We need the moving half of a slewing column's end stop. It hangs under the turntable and strikes a fixed damper at either end of the swing.

Datum: slewing axis and turntable underside.
- Turntable: a Ø16 dowel at radius 302 mm stands 14 mm down. Two Ø11 counterbored holes lie 39 mm either side of it, along the tangent.
- Dampers: Ø32, centred 31 mm below the underside at radius 302. At half stroke the face leans 6° from the stop's own radius, opening outward.
- Switches: their faces are 50 mm below the underside at radius 302, with a range of 4 mm. Their positions assume a target 30 mm wide.
- Room: radius 275 to 325 mm, 50 mm down.

A runaway gives 26 kN at the damper. Indoors, some grease. 60 a year.

The stop takes 26 kN sideways and is also the switches' target, so it is a finger on a foot, milled in one piece from S235 flat bar and blackened.

The finger is 48 mm high, which leaves 2 mm to the switches. It is 30 mm wide at radius 302, and its flanks taper 6° so that the damper is met squarely at half stroke.

The damper's upper edge is 15 mm below the turntable. The foot is 13 mm thick, so it passes above the damper. At the finger's root the lever is 18 mm: 26 kN × 18 mm over about 5,000 mm³, less the dowel hole, gives 94 MPa.

The foot is 104 × 35 mm with two M10 threads, which hold it up and resist tipping. The Ø16 dowel hole, 16 mm deep, fixes its place.

The part in build123d (millimetres):

```python
"""Dog, drawn upside down: the origin is on the dowel's axis at the turntable's underside, and +Z points down as fitted."""

import math
from functools import cache
from build123d import *

def pair(x, y=0):
    """A point and its mirror image."""
    return [(-x, y), (x, y)]


STOP_L = 104
STOP_D = 35
STOP_H = 48
STOP_FOOT = 13
FINGER_W = 30
FINGER_TAPER = 6
STOP_SCREWS, STOP_DOWEL, STOP_DOWEL_IN = pair(39), 16, 14
UP = (0, 0, 1)
DOWN = (0, 0, -1)
CUT = Mode.SUBTRACT


def facing(way, level, points=((0, 0),)):
    """Places on a face that looks along way; level is its coordinate, the points give the other two."""
    axis = [abs(v) for v in way].index(1)
    return [Plane((*p[:axis], level, *p[axis:]), z_dir=way).location for p in points]


def drill(places, d, depth):
    with Locations(*places):
        Cylinder(d / 2, depth, align=(Align.CENTER, Align.CENTER, Align.MAX), mode=CUT)


def block(x0, x1, y0, y1, z0, z1, mode=Mode.ADD):
    with Locations((x0, y0, z0)):
        Box(x1 - x0, y1 - y0, z1 - z0, align=Align.MIN, mode=mode)


def outline(points, mode=Mode.ADD):
    """Adds a polygon to the sketch in hand."""
    add(Face(Wire.make_polygon(points)), mode=mode)


def both_sides(points):
    """An anticlockwise outline from its right half."""
    return [*points, *[(-x, y) for x, y in points[::-1]]]


FINGER_LEAN = math.tan(math.radians(FINGER_TAPER))


def stop_finger():
    """A finger on a dowelled foot, wider toward +Y, which is away from the slew's axis."""
    block(-STOP_L / 2, STOP_L / 2, -STOP_D / 2, STOP_D / 2, 0, STOP_FOOT)
    with BuildSketch() as finger:
        outline(both_sides([(FINGER_W / 2 + y * FINGER_LEAN, y) for y in (-STOP_D / 2, STOP_D / 2)]))
    extrude(finger.sketch, STOP_H)
    drill(facing(UP, STOP_FOOT, STOP_SCREWS), 10, STOP_FOOT)
    drill(facing(DOWN, 0), STOP_DOWEL, STOP_DOWEL_IN + 2)


@cache
def make_dog():
    with BuildPart() as dog:
        stop_finger()
    return dog.part


result = make_dog()
```
